- Inside a geared robot joint, this piece keeps the gear grease out of the motor and carries the motor's hollow shaft. Datum: its face toward the gears; depths run toward the motor.
- Housing bore: 106.04 mm.
- Four M4 screws on an 87 circle clamp it against the fixed gear. Their heads, 4 high, must stay clear of the windings, which begin 10 mm deep.
- Shaft bearings: a 6801 (21 outside, 5 wide), flush with the datum, and a 6802 (24 outside, 5 wide), ending 19 deep. They are pressed onto the shaft by their inner rings; their outer rings are bonded.
- The magnet ring turns round this piece from 12 to 24 deep, with a 69 mm bore.
- Needed: 80 a year.

The two bearing seats must share an axis, so plate and hub are one piece, turned from 6061-T6.

The plate is 3 mm thick. With the 4 mm screw heads it ends 7 mm deep, 3 mm short of the windings. It has 0.1 mm of play in the housing, so it drops in by hand.

A 28 mm hub reaches into the magnet ring. The rear bearing's middle then lies 16.5 mm deep and the magnets' middle 18, so their pull hardly overhangs. A flat plate with both bearings at the front would leave the rotor on a long overhang.

Both seats are 0.03 mm over the bearings: the outer rings slide in and are bonded, and no pressing force crosses the balls. Between the seats the bore narrows to 19 mm, which gives each outer ring a shoulder. Round the larger bearing 2 mm of wall remains.

The part in FreeCAD (millimetres):

```python
"""Large shield."""

import math
import FreeCAD as App
import Part
from FreeCAD import Vector

Z = Vector(0, 0, 1)
SLIP = 0.04  # pilots and running fits, on diameter
SEAT = 0.03
LEAD = 0.5  # lead-in chamfer
CLEARANCE = 4.5  # M4
ROTOR_BEARING = (12, 21, 5, 14.9)  # 6801: bore, outside, width, inner ring's outside
REAR_BEARING = (15, 24, 5, 17.9)  # 6802


def circle_of(d, count, start=0, z=0):
    angles = [math.radians(start + 360 * k / count) for k in range(count)]
    return [Vector(d / 2 * math.cos(a), d / 2 * math.sin(a), z) for a in angles]


def turned(profile):
    """Revolves corners of (diameter, z) about z."""
    corners = [Vector(d / 2, 0, z) for d, z in profile]
    face = Part.Face(Part.makePolygon(corners + corners[:1]))
    return face.revolve(Vector(0, 0, 0), Z, 360)


SHIELD_T, SHIELD_PLAY, HUB_D = 3, 0.1, 28  # the shield, its play in the housing, and its hub round the two rotor bearings
ROTOR_WEB = 4

wall = 10  # front wall
length = 60  # shoulder to the cover
gear = (96, 22, 4, 87)  # outside, width, thread, bolt circle
stator = (108, 78, 12)  # outside, bore, stack

shield_z = -wall - gear[1]
shield_d = stator[0] - 2
end_z = -length
stack_z = end_z + 4
hub_z = stack_z + ROTOR_WEB + 1  # the end of the shield's hub


def shield_profile():
    d, t, end, width = shield_d + SLIP - SHIELD_PLAY, SHIELD_T, hub_z - shield_z, ROTOR_BEARING[2]
    front, rear = ROTOR_BEARING[1] + SEAT, REAR_BEARING[1] + SEAT
    return [(front + 2 * LEAD, 0), (front, -LEAD), (front, -width), (front - 2, -width), (front - 2, end + width), (rear, end + width), (rear, end + LEAD), (rear + 2 * LEAD, end),
            (HUB_D - 2 * LEAD, end), (HUB_D, end + LEAD), (HUB_D, -t), (d, -t), (d, -LEAD), (d - 2 * LEAD, 0)]


def make_shield():
    """The wall between gears and motor; its hub reaches into the rotor, with a bearing at each end."""
    shield = turned(shield_profile())
    points = circle_of(gear[3], 4, 45, -SHIELD_T - 1)
    return shield.cut([Part.makeCylinder(CLEARANCE / 2, SHIELD_T + 2, p, Z) for p in points])


result = make_shield()
Part.show(result)
```
